Front panel for the right half of a UV detector: it carries keypad, display and mains switch.

Zero: the seam to the left-hand cover, at the unit's foot, on the chassis front; x right, z up, y forward. Room: 132 x 188 mm.

- Chassis holes, 5.5: x 13 and 74 at z 32.5; x 13 and 119 at z 176.
- Continue the left cover's profile: face at y 50 up to z 18, a band set back 10 from z 22.5 to 42.5, then from z 43.5 a face leaning back 8°.
- Keypad stack: 99.6 x 117.7 x 3.8, flat, starting at x 16 and 14 up the leaning face.
- Display glass: 69.6 x 35.6, from x 30.7 and 88.7 up the face, mounted from behind. The keypad's plug sits just below it, at x 66.
- Snap-in switch: 27 x 12 body, 6 high, at x 103, z 32.5.

Fingers press it all day, and solvent may splash it. 2,000 a year.

One moulding in flame-retardant ABS, 3 mm thick and open at the back, holds all three controls. The profile comes from the cover beside it, so what is left to choose is how things sit in it. Acetonitrile and tetrahydrofuran soften ABS, so a splash must be wiped off at once, and the manual has to say so.

The keypad lies in a recess 5 deep, 1.2 more than its 3.8, so its edge can't be picked up. That recess is sunk a further 2 behind a 45° bevel and a ledge about 1 wide; the wall thins to about 2 at the bevel. The face leans, but the recess's sides run along the mould's pull, so the tool needs no slide there. One opening in its floor takes the glass and, just below it, the plug.

The switch goes into the band that is set back 10. At 6 high, it can't be knocked by something that slides along the front. Its opening is 27.2 x 12.2.

Four posts reach the chassis and hold M5 heat-set inserts, so the screws come from behind. They are cored down to the front wall to lessen sink marks, and they carry key presses straight to the steel. Their own walls are still 3.2 thick at the front, where 60% of its 3, or 1.8, is the usual limit, so the front needs a fine texture to hide faint rings.

The model, in build123d:

```python
"""Detector bezel. The origin is the whole detector's lower front left corner, and y runs back; the brief's zero lies at x 152, y 50 here."""

from functools import cache
from math import cos, radians, sin, tan
from build123d import *

ADD, CUT, KEEP = Mode.ADD, Mode.SUBTRACT, Mode.INTERSECT
AXES = {"X": Vector(1, 0, 0), "Y": Vector(0, 1, 0), "Z": Vector(0, 0, 1)}


def around(middle, size):
    return middle - size / 2, middle + size / 2


WALL = 3.0
DRAFT = 0.6
POST_D, INSERT_D, INSERT_LENGTH = 11, 6, 8  # post and seat for an M5 heat-set insert, whose knurl melts into the seat's wall
PAD_DEPTH = 4.0
DETECTOR_SIZE = (284, 503, 188)
DETECTOR_RIM, DETECTOR_SPLIT, DETECTOR_TILT, DETECTOR_BROW = 50, 152, 8, 43.5
DETECTOR_FACE = Plane((0, 0, DETECTOR_BROW), (1, 0, 0), (0, -cos(radians(DETECTOR_TILT)), sin(radians(DETECTOR_TILT))))
DETECTOR_PAD = ((168, 268), (12.5, 132))
DETECTOR_SCREEN = ((183, 252), (89, 124))
DETECTOR_SINK, DETECTOR_PLUG = 3, (218, 82)
DETECTOR_SWITCH = (255, 32.5)
BEZEL_BOSSES = [(165, 32.5), (226, 32.5), (165, 176), (271, 176)]


def spot(axis, uv, w):
    u, v = uv[:2]
    return Vector({"X": (w, u, v), "Y": (u, w, v), "Z": (u, v, w)}[axis])


def rect(us, vs, r=0):
    return [(us[0], vs[0], r), (us[1], vs[0], r), (us[1], vs[1], r), (us[0], vs[1], r)]


def corners(points):
    return zip(points[-1:] + points[:-1], points, points[1:] + points[:1])


def sketch(axis, points, w):
    """A closed outline across the axis at w, with its rounded corners."""
    edges, ends = [], []
    for before, corner, after in corners(points):
        start = end = tip = spot(axis, corner, w)
        if r := corner[2] if len(corner) > 2 else 0:
            a, b = ((spot(axis, p, w) - tip).normalized() for p in (before, after))
            half = radians(a.get_angle(b)) / 2
            start, end = tip + a * r / tan(half), tip + b * r / tan(half)
            edges.append(Edge.make_three_point_arc(start, tip + (a + b).normalized() * (r / sin(half) - r), end))
        ends.append((start, end))
    edges += [Edge.make_line(a[1], b[0]) for a, b in zip(ends, ends[1:] + ends[:1]) if (a[1] - b[0]).length > 1e-6]
    return Face(Wire(edges))


def leftward(before, corner, after, by):
    """The corner moved to the left of its path, and whether the path turns left there."""
    a, b = (Vector(q[0] - p[0], q[1] - p[1]).normalized() for p, q in ((before, corner), (corner, after)))
    move = Vector(-a.Y - b.Y, a.X + b.X) * (by / (1 + a.dot(b)))
    return corner[0] + move.X, corner[1] + move.Y, a.cross(b).Z > 0


def inset(points, by):
    """The outline moved inward, as the inner face of a wall."""
    hand = 1 if sum(p[0] * q[1] - q[0] * p[1] for _, p, q in corners(points)) > 0 else -1
    moved = []
    for before, corner, after in corners(points):
        u, v, left = leftward(before, corner, after, hand * by)
        r = corner[2] if len(corner) > 2 else 0
        moved.append((u, v, r and max(r - by if left == (hand > 0) else r + by, 1)))
    return moved


def prism(axis, points, span, mode=ADD):
    extrude(sketch(axis, points, span[0]), span[1] - span[0], dir=AXES[axis], mode=mode)


def drafted(axis, points, base, tip, mode=ADD, draft=DRAFT):
    """An extrusion that narrows from base to tip."""
    face, way = sketch(axis, points, base), AXES[axis] * (1 if tip > base else -1)
    extrude(face if face.normal_at().dot(way) > 0 else -face, abs(tip - base), taper=draft, mode=mode)


def seats(axis, points, w, way=1):
    """Places on the face at w whose z points along the axis (way 1) or against it (way -1)."""
    across = AXES["Y" if axis == "X" else "X"]
    return [Location(Plane(spot(axis, p, w), across, AXES[axis] * way)) for p in points]


def rods(axis, points, d, span, mode=ADD):
    with Locations(*seats(axis, points, min(span))):
        Cylinder(d / 2, abs(span[1] - span[0]), align=(Align.CENTER, Align.CENTER, Align.MIN), mode=mode)


def holes(axis, points, d, span):
    rods(axis, points, d, span, CUT)


def cones(axis, points, d0, d1, w0, w1, mode=ADD):
    with Locations(*seats(axis, points, w0, 1 if w1 > w0 else -1)):
        Cone(d0 / 2, d1 / 2, abs(w1 - w0), align=(Align.CENTER, Align.CENTER, Align.MIN), mode=mode)


def spread(length):
    """What the draft adds to a diameter over this length."""
    return 2 * length * tan(radians(DRAFT))


def backing(body):
    """The room behind a cover's rim."""
    room = body.bounding_box()
    return Solid.make_box(room.size.X, 50, room.size.Z, Plane((room.min.X, room.max.Y - 1, room.min.Z)))


def bosses(points, tip, body, d):
    """Drafted bosses that stand back from a cover's front wall as far as y = tip."""
    room = body.bounding_box()
    with BuildPart() as cones_inside:
        cones("Y", points, d, d + spread(tip - room.min.Y), tip, room.min.Y)
        add(body + backing(body), mode=KEEP)
    add(cones_inside.part)


def posts(points, tip, body):
    """Bosses with a seat for an insert, cored out down to the wall."""
    bosses(points, tip, body(WALL / 2), POST_D)
    bore, seat, front = INSERT_D, tip - INSERT_LENGTH, body(0).bounding_box().min.Y
    with BuildPart() as pins:
        cones("Y", points, bore, bore - spread(seat - front), seat, front)
        add(body(WALL) + backing(body(WALL)), mode=KEEP)
    add(pins.part, mode=CUT)
    holes("Y", points, bore, (seat, tip))


def hollow(body, wall=WALL):
    add(body(0))
    add(body(wall), mode=CUT)


def on_face(face, window, depth, way=0):
    """A pocket in a leaning face whose sides run along the mould's pull; way widens it."""
    (u0, u1), (v0, v1) = window
    low, high = (face.from_local_coords((0, v, 0)) for v in (v0, v1))
    with BuildPart() as pocket:
        drafted("Y", inset(rect((u0, u1), (low.Z, high.Z), 2), -way - spread(40) / 2), low.Y - 20, high.Y + 30)
        split(bisect_by=face.offset(-depth), keep=Keep.TOP)
    return pocket.part


def cover_body(xs, zs, rim, axis, profile, wall):
    """A drafted box that opens backward, with its front cut to a side profile (X) or a plan (Z)."""
    with BuildPart() as body:
        drafted("Y", inset(rect(xs, zs, 2.5), wall), rim, min(p[axis == "Z"] for p in profile) - 1)
        prism(axis, inset(profile, wall), around(sum(xs if axis == "X" else zs) / 2, 700), KEEP)
    return body.part


def detector_front(xs, wall):
    top = DETECTOR_FACE.from_local_coords((0, 160, 0))
    profile = [(0, -10), (0, 18, 2), (10, 22.5, 1), (10, DETECTOR_BROW - 1, 1), (0, DETECTOR_BROW, 1), (top.Y, top.Z), (60, top.Z), (60, -10)]
    return cover_body(xs, (0, DETECTOR_SIZE[2]), DETECTOR_RIM, "X", profile, wall)


@cache
def detector_bezel_body(wall):
    (u0, u1), (v0, v1) = DETECTOR_PAD
    with BuildPart() as body:
        add(detector_front((DETECTOR_SPLIT + 0.5, DETECTOR_SIZE[0]), wall))
        add(on_face(DETECTOR_FACE, DETECTOR_PAD, DETECTOR_SINK + PAD_DEPTH + wall, wall), mode=CUT)
        if not wall:
            bevel = sketch("Z", rect((u0 - 4, u1 + 4), (v0 - 4, v1 + 4)), 1)
            extrude(DETECTOR_FACE * -bevel, DETECTOR_SINK, taper=45, mode=CUT)
    return body.part


with BuildPart() as bezel:
    hollow(detector_bezel_body)
    posts(BEZEL_BOSSES, DETECTOR_RIM, detector_bezel_body)
    add(on_face(DETECTOR_FACE, DETECTOR_SCREEN, 12, 2), mode=CUT)
    add(on_face(DETECTOR_FACE, (around(DETECTOR_PLUG[0], 44), (DETECTOR_PLUG[1] - 8, DETECTOR_SCREEN[1][0])), 12), mode=CUT)
    prism("Y", rect(around(DETECTOR_SWITCH[0], 27.2), around(DETECTOR_SWITCH[1], 12.2)), (9, 14), CUT)

result = bezel.part
```
